Design the outer shell of a toy puppy's floppy left ear. A separate lining, welded on later, closes the side toward the head and lets water drain.

The head is a hollow PVC blow moulding, 1.2 mm thick, which gives a little when warm. It has two holes of 6.5 mm for this ear. From the top of the neck, with x to the left, y back and z up, their axes pass through (44, 9, 102) and (44, 22, 101), and both rise outward at 30 degrees. The head's only large opening is its neck, 27.6 mm wide and about 100 mm below these holes, so count on no work behind the wall.

The ear should start at the crown and hang past the cheek, which bulges to about x = 65. Stay within x = 110. Children will carry the toy by it: 70 N for 10 seconds, with no tear and no loose part. It must be soft to the face and light, since its weight sits high on a floating toy. 100,000 a year.

The ear must hold from outside only, so its fixings have to snap in. Two pegs of 6.8 mm end in barbs that grow to 9.6 mm over 4.5 mm of length. Pushed into the warm head, they squeeze through the 6.5 mm holes and open behind the wall, with about 1.5 mm of catch all round. Cement seals them. Two pegs also stop the ear from turning. At 70 N they carry 70 / (2 × 36) = 1 MPa.

The barbs need a material that folds and recovers, and the ear should be soft, so pegs and shell are one TPE moulding.

A solid ear would be heavy high up. This one is a hollow shell of 1.5 mm wall, open toward the head for its lining, so the core comes out easily but for the barbs. Each stands (9.6 - 6.8) / 2 = 1.4 mm proud of its peg, and its square shoulder would hold a one-piece core as it holds the head. The core must therefore part along the axes of the two pegs, so that the soft pegs can bend out of its halves. The pegs run through the hollow into the outer wall, which spreads the pull.

From the crown the ear arches out, then hangs to about z = 27, clear of the cheek. It stands 10 degrees further out at its back edge than at its front.

The part in CadQuery (millimetres):

```python
"""Left ear."""

import math
import cadquery as cq

DRAFT = math.tan(math.radians(0.8))
HEAD_WALL = 1.2
HEAD_LOBES = (
    (0, 6.5, 70, 53, 55, 53, 2.3, 2.5, -3, 5),  # skull
    (0, -1.5, 31.5, 65, 58, 35.5, 2, 2.3, 5, 5),  # cheeks
    (0, -40, 40, 25, 20, 18, 2, 2, 0, 3),  # muzzle
)
HEAD_HEART = (0, 0, 45)
HEAD_STROKES = (
    (-1.3, 1.5, ((0, -62, 32), (5, -61, 28), (11, -60, 25.5), (18, -58, 26), (24, -56, 30), (27.5, -54, 35), (28.5, -53, 38))),  # smile
    (1.7, 5, ((6, -62, 35), (11, -61, 31.5), (16, -59, 32), (20, -57, 35))),  # upper lip
    (-0.6, 1.4, ((27, -54, 38.5), (31, -51, 38))),  # corner of the mouth
    (-1.2, 1.4, ((0, -63, 41), (0, -62, 32))),  # cleft
    (1.2, 2.2, ((0, -54, 60), (6, -53, 59.5), (11, -51, 57.5))),  # wrinkle over the nose
    (-0.5, 1.5, ((0, -55, 56.5), (5, -54, 56), (9, -53, 54.5))),  # fold under it
    (2.4, 9, ((0, -20, 119), (0, -32, 112))),  # tuft
    (-0.8, 1.6, ((0, -17, 120.5), (7, -19, 119), (14, -23, 116))),  # its four partings
    (-1.0, 1.6, ((0, -23, 118), (6, -25, 116.5), (12, -29, 113.5))),
    (-1.0, 1.6, ((0, -29, 115), (5, -30.5, 113.5), (10, -34, 110))),
    (-0.9, 1.6, ((0, -34.5, 111), (4, -35.5, 110), (8, -38, 107))),
)
EAR_ROWS = (
    (24, 106, 36, 84, 3, 28), (46, 115, 53, 95.5, 0, 31), (62, 118, 60, 98, -3, 35), (70, 108, 62, 95, -6, 43),
    (74, 90, 65, 87, -10, 49), (77, 69, 69, 67, -13, 46), (81, 53, 73, 48, -18, 44), (88, 42, 82, 36, -21, 45),
    (92, 34, 87, 30, -17, 42), (93, 29, 90, 27, -8, 36), (93, 26.5, 92, 26, 3, 26),
)
EAR_TOE, EAR_WALL = 10, 1.5  # hollow, and shut by a lining
EAR_PEGS, EAR_PEG_RISE, EAR_PEG_D, EAR_HOLE_D, BARB_D, BARB_L = ((44, 9, 102), (44, 22, 101)), 30, 6.8, 6.5, 9.6, 4.5  # pushed into the warm head, and cemented


def polar(radius, angle):
    return radius * math.cos(math.radians(angle)), radius * math.sin(math.radians(angle))


def clay(lobes):
    """Blends lobes into one form, as a level that is positive inside."""
    sized = [(*lobe[:8], *polar(1, lobe[8]), min(lobe[4:6]), lobe[9]) for lobe in lobes]

    def level(x, y, z):
        total = 1e-200
        for out, cy, cz, a, b, c, plan, side, cos, sin, least, blend in sized:
            u = max(abs(x) - out, 0) / a
            v = abs((y - cy) * cos + (z - cz) * sin) / b
            w = abs((z - cz) * cos - (y - cy) * sin) / c
            total += math.exp((1 - ((u ** plan + v ** plan) ** (side / plan) + w ** side) ** (1 / side)) * least / blend)
        return math.log(total)

    return level


def touch(level, start, way, inset=0):
    """Where a line from inside a form leaves it, taken inset under the skin; and the skin's normal there."""
    (px, py, pz), (wx, wy, wz) = start, (w / math.hypot(*way) for w in way)
    at = lambda r: (px + r * wx, py + r * wy, pz + r * wz)
    near, far = 0, 128
    for _ in range(8):
        mid = (near + far) / 2
        near, far = (mid, far) if level(*at(mid)) > 0 else (near, mid)
    a, b = level(*at(near)), level(*at(far))
    x, y, z = at(near + (far - near) * a / (a - b))
    here = level(x, y, z)
    normal = cq.Vector(here - level(x + 1e-3, y, z), here - level(x, y + 1e-3, z), here - level(x, y, z + 1e-3)).normalized()
    return cq.Vector(x, y, z) - normal * inset, normal


def closed(points):
    points = [cq.Vector(p) for p in points]
    return cq.Wire.assembleEdges([cq.Edge.makeSpline(points, periodic=True, parameters=list(range(len(points) + 1)))])


EAR_WAY = cq.Vector(polar(1, EAR_PEG_RISE)[0], 0, polar(1, EAR_PEG_RISE)[1])


def relief(point):
    """How far the strokes of the face raise the skin at a point."""
    p, rise = (abs(point.x), point.y - HEAD_HEART[1], point.z - HEAD_HEART[2]), 0
    size = math.hypot(*p)
    for height, width, line in HEAD_STROKES:
        marks = [(x, y - HEAD_HEART[1], z - HEAD_HEART[2]) for x, y, z in line]
        marks = [[c * size / math.hypot(*m) for c in m] for m in marks]
        if math.dist(p, marks[0]) < 40:
            away = []
            for a, b in zip(marks, marks[1:]):
                t = min(max(sum((q - u) * (v - u) for q, u, v in zip(p, a, b)) / math.dist(a, b) ** 2, 0), 1)
                away.append(math.dist(p, [u + t * (v - u) for u, v in zip(a, b)]))
            rise += height * math.exp(-(min(away) / width) ** 2)
    return rise


def head_form(rings=96, spokes=128):
    """The head, lofted through rings from the nose to the back."""
    level, sections = clay(HEAD_LOBES), []
    for k in range(rings + 1):
        ahead, wide = polar(1, 2 + 176 * (0.55 * k / rings + 0.45 * (k / rings) ** 6))
        ring = []
        for j in range(spokes):
            down, across = polar(wide, 360 * j / spokes)
            point, normal = touch(level, HEAD_HEART, (across, -ahead, -down))
            ring.append(point + normal * relief(point))
        if k in (0, rings):
            facing = touch(level, HEAD_HEART, (0, -ahead, 0))[1]
            middle = sum(ring, cq.Vector()) * (1 / spokes)
            ring = [p - facing * facing.dot(p - middle) for p in ring]
        sections.append(closed(ring))
    return cq.Solid.makeLoft(sections)


def toed(x, y, z):
    """The ear stands further out at its back edge than at its front."""
    return x + (y - 20) * math.tan(math.radians(EAR_TOE)), y, z


def ear_row(along):
    """A row on the smooth curves through EAR_ROWS; along counts them from 0."""
    ends = [[2 * a - b for a, b in zip(*pair)] for pair in (EAR_ROWS[:2], EAR_ROWS[:-3:-1])]
    k = min(max(int(along), 0), len(EAR_ROWS) - 2)
    t, near = along - k, [ends[0], *EAR_ROWS, ends[1]][k:k + 4]
    return [b + t * (c - a + t * (2 * a - 5 * b + 4 * c - d + t * (3 * (b - c) + d - a))) / 2 for a, b, c, d in zip(*near)]


def ear_form(inset=0):
    sections = []
    for k in range(3 * len(EAR_ROWS) - (6 if inset else 2)):
        ox, oz, ix, iz, front, back = row = ear_row(k / 3)
        step = [b - a for a, b in zip(row, ear_row(k / 3 + 0.01))]
        thick, run, ring = math.hypot(ox - ix, oz - iz), math.hypot(step[0] + step[2], step[1] + step[3]) / 2, []
        front, back = front + inset * math.hypot(1, step[4] / run), back - inset * math.hypot(1, step[5] / run)
        for j in range(24):
            u, v = polar(1, 187.5 + 15 * j)
            u, v = math.copysign(abs(u) ** 0.8, u) * (0.5 - inset / thick), math.copysign(abs(v) ** 0.6, v)
            ring.append(toed((ox + ix) / 2 + (ox - ix) * u, (front + back) / 2 + (back - front) / 2 * v, (oz + iz) / 2 + (oz - iz) * u))
        sections.append(closed(ring))
    return cq.Solid.makeLoft(sections)


def under_ear():
    """All that lies on the head's side of the ear's seam."""
    spine = [cq.Vector(toed((ox + ix) / 2, -80, (oz + iz) / 2)) for ox, oz, ix, iz, *_ in (ear_row(k / 2) for k in range(2 * len(EAR_ROWS) - 1))]
    spine = [spine[0] + cq.Vector(-20, 0, -12), *spine, spine[-1] + cq.Vector(3, 0, -12)]
    seam = cq.Edge.makeSpline(spine)
    corners = [spine[-1], cq.Vector(toed(96, -80, -40)), cq.Vector(toed(-40, -80, -40)), cq.Vector(toed(-40, -80, 80)), spine[0]]
    outline = cq.Wire.assembleEdges([seam, *(cq.Edge.makeLine(a, b) for a, b in zip(corners, corners[1:]))])
    face = cq.Face.makeFromWires(outline)
    return cq.Solid.extrudeLinear(face, cq.Vector(toed(0, 120, 0)) - cq.Vector(toed(0, -80, 0)))


def ear_hollow():
    return cq.Workplane(obj=ear_form()).cut(ear_form(EAR_WALL)).cut(head_form())


def make_left_ear():
    ear = ear_hollow().cut(under_ear())
    middle = ear_form(EAR_WALL / 2)
    for at in EAR_PEGS:
        at = cq.Vector(at)
        # posts, cut off where they run into the middle of a wall
        post = cq.Solid.makeCone(EAR_PEG_D / 2, EAR_PEG_D / 2 + 40 * DRAFT, 40, at + EAR_WAY * 3, EAR_WAY)
        ear = ear.union(cq.Workplane(obj=post).intersect(middle))
        skin = touch(clay(HEAD_LOBES), (at - EAR_WAY * 9).toTuple(), EAR_WAY.toTuple(), HEAD_WALL)[0]
        catch = (skin - at).dot(EAR_WAY) - 0.3
        ear = ear.union(cq.Solid.makeCylinder(EAR_PEG_D / 2, 3 - catch, at + EAR_WAY * catch, EAR_WAY))
        ear = ear.union(cq.Solid.makeCone(EAR_HOLE_D / 2 - 0.5, BARB_D / 2, BARB_L, at + EAR_WAY * (catch - BARB_L), EAR_WAY))
    return ear


result = make_left_ear()
```
